In a drone's lift motor, the rotating bell carries both the magnets and the propeller. The shaft keeps the bell on its bearings. Datum: the motor's foot, z up along the axis, in mm.

- Bearings: two 6002 (bore 15), at z = 0 to 9 and 35 to 44, with a spacer between their inner rings.
- Bell: its hub stands on the upper inner ring and reaches z = 58, with a bore of 14.97 for a press fit.
- The propeller's yoke, 4 thick, lies on the bell and has a 24.1 hole, by which it is centred.
- Below: a self-locking nut M12 × 1, 7.6 high, against the lower inner ring.
- The propeller pulls up with 290 N at most; drive torque goes from bell to yoke directly.
- Spray and wash water reach both ends.
- 20,000 a year.

With no torque to carry, the shaft is a bolt: head above, nut below. Together they draw the bell, the inner rings and their spacer into one stack. The 290 N pull passes from bell to head, down the shaft and by the nut into the lower inner ring. On the M12 thread that is only about 3 MPa, so the bearings' bore sets the diameter.

The head is 24 mm across and 3 mm high. It lies on the bell inside the yoke's hole and centres the yoke within 0.1 mm, below the yoke's face.

Turning it from 24 mm bar would make more than half the metal chips. At 20,000 a year it is cold-headed in stainless 420 and its M12 × 1 thread rolled. Then the seat is ground to 15.011 mm: tight in the bearings, and 0.04 mm over the bell's bore. A groove between thread and seat gives both tools room to run out. A second groove lies right under the head, 2 mm wide and 0.4 mm deep, with a 0.3 mm radius in its corners. Without it the seat would run into a sharp corner, which neither heading nor grinding can make, and even a 0.3 mm radius left there would hold the head up to 0.3 mm off the bell, whose bore has a sharp upper edge. The groove's own radius ends 0.08 mm inside that edge. The bell, whose bore has a 0.5 mm chamfer at its lower end, still grips 11.5 mm of the seat. The shaft is 70 mm long in all.

The part in FreeCAD (millimetres):

```python
"""Motor shaft. Its head and a nut draw the bell, the inner rings and their spacer together."""

import FreeCAD as App
import Part
from FreeCAD import Vector

Z = Vector(0, 0, 1)
MOTOR_H = 58
BEARING_BORE = 15
SHAFT_HEAD_D, SHAFT_HEAD_H, SHAFT_THREAD, SHAFT_END = 24, 3, 12, -9


def turned(corners):
    """A body of revolution about Z, from corners (radius, station)."""
    points = [Vector(r, 0, z) for r, z in corners]
    face = Part.Face(Part.makePolygon(points + points[:1]))
    return face.revolve(Vector(0, 0, 0), Z, 360)


SHAFT_D = BEARING_BORE + 0.011  # m5 in the bearings, and pressed in the bell
THREAD_END, THREAD_BLANK = 1, SHAFT_THREAD - 0.65  # M12 x 1, rolled
RELIEF_W, RELIEF_DEPTH, RELIEF_R = 2, 0.4, 0.3  # groove under the head: the grinding wheel runs out in it, and its radius clears the bell's edge


def shaft_profile(seat, thread):
    """Radius and height from the tip to the head, for those two diameters."""
    top = MOTOR_H + SHAFT_HEAD_H
    return [(0, SHAFT_END), (thread / 2 - 0.8, SHAFT_END), (thread / 2, SHAFT_END + 0.8), (thread / 2, THREAD_END), (THREAD_BLANK / 2, THREAD_END + 0.2),
            (THREAD_BLANK / 2, THREAD_END + 1.1), (seat / 2, THREAD_END + 2.4), (seat / 2, MOTOR_H - RELIEF_W),
            (seat / 2 - RELIEF_DEPTH, MOTOR_H - RELIEF_W), (seat / 2 - RELIEF_DEPTH, MOTOR_H), (SHAFT_HEAD_D / 2, MOTOR_H),
            (SHAFT_HEAD_D / 2, top - 0.6), (SHAFT_HEAD_D / 2 - 0.6, top), (0, top)]


part = turned(shaft_profile(SHAFT_D, SHAFT_THREAD))

# the two inner corners of the groove
relief_edges = [e for e in part.Edges
                if isinstance(e.Curve, Part.Circle) and abs(e.Curve.Radius - (SHAFT_D / 2 - RELIEF_DEPTH)) < 1e-4]
result = part.makeFillet(RELIEF_R, relief_edges)
Part.show(result)
```
